This piece drives a hand-cranked model's arm slowly round a fixed bronze wheel of 72 upright teeth, module 0.5, 3 mm wide. The 6 mm drive shaft passes 22.55 mm from the wheel's vertical axis and rises 4.5 degrees toward the front; looking forward, the wheel is on the left. Measured along the shaft from the point nearest the wheel's axis, a thrust washer's face lies 23 mm behind and the end of a fixed bronze bush, 6 mm inside and 10 mm outside, 24 mm ahead. A spring draws the shaft back with 54 N, and a push on the arm adds up to 33 N along it. The arm must not drive the shaft. Nothing may stand more than 6 mm from the shaft's axis. Annual need: 200.

One start on a 9 mm pitch diameter gives 72 turns to one, and a lead angle of atan(0.5/9) = 3.2 degrees, low enough to lock. The thread is right-handed: on the wheel's side its lead leans against the shaft's 4.5 degree rise, so it stands only 1.3 degrees off the upright teeth.

The worm also places the shaft. It is 46.5 mm long, with its rear end on the washer and its front end 0.5 mm short of the bush, so a push on the crank cannot shift the shaft further. The thread fills the middle 16 mm. At each end a 7.6 mm relief, 3 mm wide, lets the tool run out and leaves 0.8 mm of wall over the bore. The 10 mm hubs give 2 mm of wall for the cross pin, 19 mm ahead. Free-cutting steel suits the fine thread and runs well on bronze; bore and thread are cut in one chucking.

The model, in FreeCAD:

```python
"""Year worm."""

from math import pi, radians, tan

import FreeCAD as App
import Part
from FreeCAD import Vector

MODULE, PRESSURE_ANGLE, BACKLASH = 0.5, 20, 0.06
LEAD = pi * MODULE
WORM_D = 9
YEAR_TURNS = range(-6, 6)
SHIM = 1
SHAFT_D = 6
HUB_HALF = 24
WORM_FLOAT = 0.5
WORM_PIN_Z = 19


def cross_drill(body, d, z):
    return body.cut(Part.makeCylinder(d / 2, 20, Vector(0, -10, z), Vector(0, 1, 0)))


def worm_gap(depth):
    """Width of a worm's groove at a depth below its pitch line."""
    return LEAD / 2 + BACKLASH - 2 * depth * tan(radians(PRESSURE_ANGLE))


def cut_worm(body, pitch_d, z, turns, left=False):
    """Cuts a single-start worm, whose groove passes +x at z, over a range of turns."""
    root, crest = 1.25 * MODULE, -1.2 * MODULE
    section = [
        Vector(pitch_d / 2 - depth, 0, side * worm_gap(depth) / 2)
        for depth, side in ((root, -1), (crest, -1), (crest, 1), (root, 1))
    ]
    profile = Part.makePolygon(section + section[:1])
    helix = Part.Wire(Part.makeHelix(LEAD, LEAD, pitch_d / 2, 0, left))
    turn = helix.makePipeShell([profile], True, True)
    for k in turns:
        body = body.cut(turn.translated(Vector(0, 0, z + k * LEAD)))
    return body


def year_worm_blank():
    hub, relief = WORM_D / 2 + MODULE, WORM_D / 2 - 0.7
    bore, lead_in = SHAFT_D / 2, 0.4
    start, end = SHIM - HUB_HALF, HUB_HALF - WORM_FLOAT
    points = [
        Vector(x, 0, z)
        for x, z in (
            (bore, start), (hub - lead_in, start), (hub, start + lead_in),
            (hub, -11), (relief, -11), (relief, -8), (hub, -8),
            (hub, 8), (relief, 8), (relief, 11), (hub, 11),
            (hub, end - lead_in), (hub - lead_in, end), (bore, end),
        )
    ]
    face = Part.Face(Part.makePolygon(points + points[:1]))
    return face.revolve(Vector(0, 0, 0), Vector(0, 0, 1), 360)


worm = year_worm_blank()
worm = cut_worm(worm, WORM_D, 0, YEAR_TURNS)
worm = cross_drill(worm, 2, WORM_PIN_Z)

result = worm
Part.show(result)
```
